We need the rear cover of a driverless indoor vehicle, 150 a year. It hides the chassis and takes light knocks from trolleys.

Datum: x = 0 at the wheel axis, z = 0 at the floor. The body's outline here is a flat at x = -380, running through R150 into a 420 mm radius about the origin, then through R50 into sides of radius 2150. The side covers begin at x = -299.4, where the body is 518 wide. The lid's lower edge is at z = 188 and follows the same outline. Leave 0.6 mm at both seams and 25 mm to the floor.

Two steel lugs stand behind the flat at x = -377, with M5 threads at y = ±74, z = 42. Two metal hooks, bonded inside at y = ±100, hold the top edge under the lid. The chassis plate's edge lies 3.5 mm inside the outline. There is no budget for an expensive tool.

A wide, shallow shell at 150 a year suits vacuum forming: one mould, no press tool. ABS forms well, takes paint and bonds to the two hooks. The wall is 3 mm, so the inside of the flat lands on the lugs at x = -377 and the chassis plate still clears by 0.5 mm.

The shell is drawn towards the tail. Its sides already open by about 8 degrees at the seam and by more further back, so the outline itself gives the draft and the part leaves the mould without added taper. Top and bottom are left open and trimmed at z = 187.4 and 25. The front edge is trimmed at x = -300.

With the top held by the hooks, two screws are enough. Their 5.5 mm holes for M5 are drilled in a jig at y = ±74, z = 42, low down where they are hardly seen. I add no ribs or returns, as these would need a more complex mould.

CAD program (build123d, mm):

```python
"""Hood tail."""

import functools
import math
from build123d import *

NOSE_R, TAIL_X, HALF_WIDTH = 420, -380, 280  # turning circle 840, length 800, width 560
SIDE_R, CORNER_R, TAIL_R = 2150, 50, 150
SEAM_X, SEAM = 300, 0.6  # where the side covers meet nose and tail, and the gap of each seam
WALL = 3
CLEARANCE, BASE_TOP, HOOD_BEVEL = 25, 200, 12
HOOD_Z = BASE_TOP - HOOD_BEVEL
DECK_Z = 602
SCOOP_Y, SCOOP_X, SCOOP_DEPTH = 270, 410, 10  # the flats that are scooped from sides and nose
BASE_SCOOP = (130, 160)
NOSE_SCOOP = (108, 132)
LOW_SCREW_Z = 42
LUG_Y = 74
CLEAR = {2: 2.4, 2.5: 2.9, 3: 3.4, 4: 4.5, 5: 5.5, 6: 6.6, 8: 9}
DOWN = (Align.CENTER, Align.CENTER, Align.MAX)
CUT = Mode.SUBTRACT
SIGNS = (-1, 1)


def frame(origin, z=(0, 0, 1), x=None):
    """A place: its origin, and the ways of its z and x."""
    return Plane(origin, x_dir=x, z_dir=z).location


def polar(r, angle):
    return r * math.cos(math.radians(angle)), r * math.sin(math.radians(angle))


def block(x0, x1, y0, y1, z0, z1, mode=Mode.ADD):
    with Locations(((x0 + x1) / 2, (y0 + y1) / 2, (z0 + z1) / 2)):
        Box(abs(x1 - x0), abs(y1 - y0), abs(z1 - z0), mode=mode)


def holes(face, points, d, depth, counterbore=None, countersunk=False):
    """Holes into a face whose z points out of the metal; counterbore: its diameter and depth; countersunk: the screw's size."""
    with Locations(*[face * Pos(*p) for p in points]):
        Cylinder(d / 2, depth, align=DOWN, mode=CUT)
        if counterbore:
            Cylinder(counterbore[0] / 2, counterbore[1], align=DOWN, mode=CUT)
        if countersunk:
            Cone(d / 2, 1.12 * countersunk, 1.12 * countersunk - d / 2, align=DOWN, mode=CUT)


def top(z):
    return Pos(0, 0, z)


@functools.cache
def plan(inset=0):
    """The outline of base and cabinet, or a line inside it."""
    with BuildSketch() as outline:
        Circle(NOSE_R - inset)
        for side in SIGNS:
            with Locations((0, side * (HALF_WIDTH - SIDE_R))):
                Circle(SIDE_R - inset, mode=Mode.INTERSECT)
        with Locations((TAIL_X + inset, 0)):
            Rectangle(NOSE_R, 2 * NOSE_R, align=(Align.MAX, Align.CENTER), mode=CUT)
        fillet(outline.vertices().filter_by(lambda v: abs(v.Y) > 220 and abs(v.X) > 100), CORNER_R - inset)
        fillet(outline.vertices().filter_by(lambda v: abs(v.X - TAIL_X - inset) < 0.01), TAIL_R - inset)
    return outline.sketch


def scoop(plane, flat, heights, inset):
    """What a scoop takes away: a flat, and a slope that runs out into the bulge."""
    knee, out = heights
    way, slope = math.copysign(1, out - knee), math.atan2(SCOOP_DEPTH, abs(out - knee))
    knee, flat = knee + way * inset * math.tan(slope / 2), flat - inset
    with BuildSketch(plane) as cut:
        points = [(flat, knee - way * 300), (flat + 3 * SCOOP_DEPTH, knee - way * 300), (flat + 3 * SCOOP_DEPTH, knee + 3 * (out - heights[0])), (flat, knee)]
        Polygon(*points[::int(way)], align=None)
    return cut.sketch


def base_skin(inset=0, past=0):
    with BuildPart() as skin:
        extrude(Pos(0, 0, CLEARANCE - past) * plan(inset), amount=HOOD_Z - CLEARANCE + 2 * past)
        extrude(scoop(Plane.YZ, SCOOP_Y, BASE_SCOOP, inset), amount=SEAM_X, both=True, mode=CUT)
        extrude(scoop(Plane.XZ, SCOOP_X, NOSE_SCOOP, inset), amount=HALF_WIDTH, both=True, mode=CUT)
    return skin.part


TAIL = (-500, -SEAM_X, -300, 300)


def shell(skin, stretch, z0=0, z1=DECK_Z):
    with BuildPart() as part:
        add(skin())
        add(skin(WALL, 1), mode=CUT)
        block(*stretch, z0, z1, Mode.INTERSECT)
    return part.part


def on_flat(x, y, z, angle):
    out = Vector(*polar(1, angle), 0)
    return frame((x, y, z), out, (-out.Y, out.X, 0))


TAIL_SCREWS = [on_flat(TAIL_X, s * LUG_Y, LOW_SCREW_Z, 180) for s in SIGNS]


def pierce(places, d):
    for place in places:
        holes(place * top(1), [(0, 0)], d, WALL + 3)


with BuildPart() as part:
    add(shell(base_skin, TAIL, z1=HOOD_Z - SEAM))
    pierce(TAIL_SCREWS, CLEAR[5])

result = part.part
```
